Upper half of a plug-in battery case for a toy drone. Datum: centreline x = 0, y from the plug end toward the tail, z up.

- The tray below is 26 mm wide, y 1 to 68, and meets the lid at z 26.1. The pack is never opened again.
- The pack slides under a roof at z 32.9.
- Pouch cell 23 x 45.5 mm, its top at z 29.65. It swells with age and must not be squeezed.
- A charger board lies with its top at z 26.1. It has to be held down at (±9.8, 15.8), where 1.5 mm pins stand 1.6 mm above it.
- On the board: a battery socket 11 mm wide centred on x −5.5, y 1.2 to 8.1, open upward and to the front; a micro USB socket facing +x at y 7.2; a charge lamp at (2.3, 10).
- Dropped and handled daily. 200,000 a year.

The roof and the cell set the height between them. With the lid's top at z 32.6 there is 0.3 mm to slide under. A 1.05 mm wall then leaves 1.9 mm above the cell for it to swell into, so nothing in the lid touches the pouch.

I mould it in ABS, which welds ultrasonically to a tray of the same plastic. That suits a case that stays shut and saves screws. A flat rim would weld weakly and unevenly, so a pointed ridge that melts first runs along the middle of the 1.05 mm wall, 0.3 mm high and 0.6 mm wide at its foot. The lid stands 0.3 mm too high on it at first, and sinks to the seam as it melts. The ridge ends 0.3 mm short of the notches for the two sockets, to keep the melt out of them.

Two bosses reach down to the seam and hold the board on its rests. Their 1.52 mm holes slip over the pins, so they also line the lid up for welding, and a rib ties each one to the side wall.

At the plug end a notch clears the battery socket upward and forward. Another, 8.2 mm wide and 3 mm high, opens the side for USB. Both are cut from the seam, so the mould needs no slides. A 1.6 mm hole shows the lamp.

The part in CadQuery (millimetres):

```python
"""Battery lid. Closed over the cell, which has 1.9 mm to swell into."""

import math
import cadquery as cq

SHUT_OFF = 3  # edges of openings where the mould's halves meet
WALL_DRAFT = 0.7  # tall polished walls
SCREW_HOLE = 1.6
BOSS_D = 3.4
PACK_HALF, PACK_Y, PACK_Z, PACK_SEAM, PACK_WALL = 13, (1, 68), (19.6, 32.6), 26.1, 1.05
PACK_PINS = [(-9.8, 15.8), (9.8, 15.8)]
USB_Y = 7.2
CHARGE_LAMP = (2.3, 10)
USB_HIGH = 3
PLUG_X = -5.5
PLUG_HALF = 5.5
RECEPTACLE_Y = (1.2, 8.1)
RIDGE, RIDGE_SLOPE = 0.3, 43  # height and half the width of the ridge that melts in welding; its slope leaves a tip 0.04 wide


def tan(degrees):
    return math.tan(math.radians(degrees))


def slab(front, inset, z, height, draft):
    """The case's outline from front to back, moved in by inset at z and narrowing by its draft."""
    plan = (
        cq.Sketch()
        .rect(2 * (PACK_HALF - inset), PACK_Y[1] - front - 2 * inset)
        .vertices()
        .fillet(1.6 - inset)
    )
    return (
        cq.Workplane("XY", origin=(0, (front + PACK_Y[1]) / 2, z))
        .placeSketch(plan)
        .extrude(height, taper=draft)
    )


def block(u0, u1, v0, v1, z0, z1):
    return cq.Workplane("XY", origin=(u0, v0, z0)).box(u1 - u0, v1 - v0, z1 - z0, centered=False)


def notch(u0, u1, v0, v1, z):
    """An opening from z to the seam, where it is widest."""
    height = z - PACK_SEAM
    grow = height * tan(SHUT_OFF)
    return (
        cq.Workplane("XY", origin=((u0 + u1) / 2, (v0 + v1) / 2, PACK_SEAM))
        .rect(u1 - u0 + 2 * grow, v1 - v0 + 2 * grow)
        .extrude(height, taper=SHUT_OFF)
    )


def usb_notch(z):
    """For the charging socket (micro USB, type B), from z to the seam."""
    return notch(PACK_HALF - 2, PACK_HALF + 1, USB_Y - 4.1, USB_Y + 4.1, z)


def weld_ridge():
    """Runs under the middle of the rim and melts in welding. It ends short of the notches, to keep the melt out of the sockets."""
    middle, tip = PACK_WALL / 2, PACK_SEAM - RIDGE
    front = PACK_Y[0] + 0.2 * middle
    outer = slab(front, middle - RIDGE, PACK_SEAM, -RIDGE, RIDGE_SLOPE)
    inner = slab(front, middle + RIDGE - RIDGE * tan(RIDGE_SLOPE), tip, RIDGE, RIDGE_SLOPE)
    return (
        outer.cut(inner)
        .cut(block(PLUG_X - PLUG_HALF - 0.8, PLUG_X + PLUG_HALF + 0.8, PACK_Y[0], PACK_Y[0] + 2, tip - 1, PACK_SEAM + 1))
        .cut(block(PACK_HALF - 2, PACK_HALF + 1, USB_Y - 4.6, USB_Y + 4.6, tip - 1, PACK_SEAM + 1))
    )


top = PACK_Z[1]
height = top - PACK_SEAM

shell = slab(PACK_Y[0], 0, PACK_SEAM, height, WALL_DRAFT).faces(">Z").edges().chamfer(0.5)
cavity = slab(PACK_Y[0] + 0.2 * PACK_WALL, PACK_WALL, PACK_SEAM - PACK_WALL, height, WALL_DRAFT)

# screw bosses, each with a rib to the side wall
bosses = (
    cq.Workplane("XY", origin=(0, 0, top - 0.5))
    .pushPoints(PACK_PINS)
    .circle((BOSS_D + 0.1) / 2)
    .extrude(0.5 - height, taper=0.6)
)
ribs = (
    cq.Workplane("XY", origin=(0, 0, top - 0.5))
    .pushPoints([((u + math.copysign(PACK_HALF - 0.6, u)) / 2, v) for u, v in PACK_PINS])
    .rect(PACK_HALF - 0.6 - abs(PACK_PINS[0][0]), 3.2)
    .extrude(0.5 - height, taper=0.6)
)
screw_holes = (
    cq.Workplane("XY", origin=(0, 0, PACK_SEAM))
    .pushPoints(PACK_PINS)
    .circle((SCREW_HOLE - 0.08) / 2)
    .extrude(4)
)

# in the lid, for receptacle and charging socket
receptacle_notch = notch(
    PLUG_X - PLUG_HALF - 0.15, PLUG_X + PLUG_HALF + 0.15, PACK_Y[0] - 1, RECEPTACLE_Y[1] + 0.15, top
)
lamp_hole = cq.Workplane("XY", origin=(*CHARGE_LAMP, top - 2)).circle(1.6 / 2).extrude(2)

result = (
    shell.cut(cavity)
    .union(bosses)
    .union(ribs)
    .cut(screw_holes)
    .cut(receptacle_notch)
    .cut(usb_notch(PACK_SEAM + USB_HIGH))
    .cut(lamp_hole)
    .union(weld_ridge())
)
```
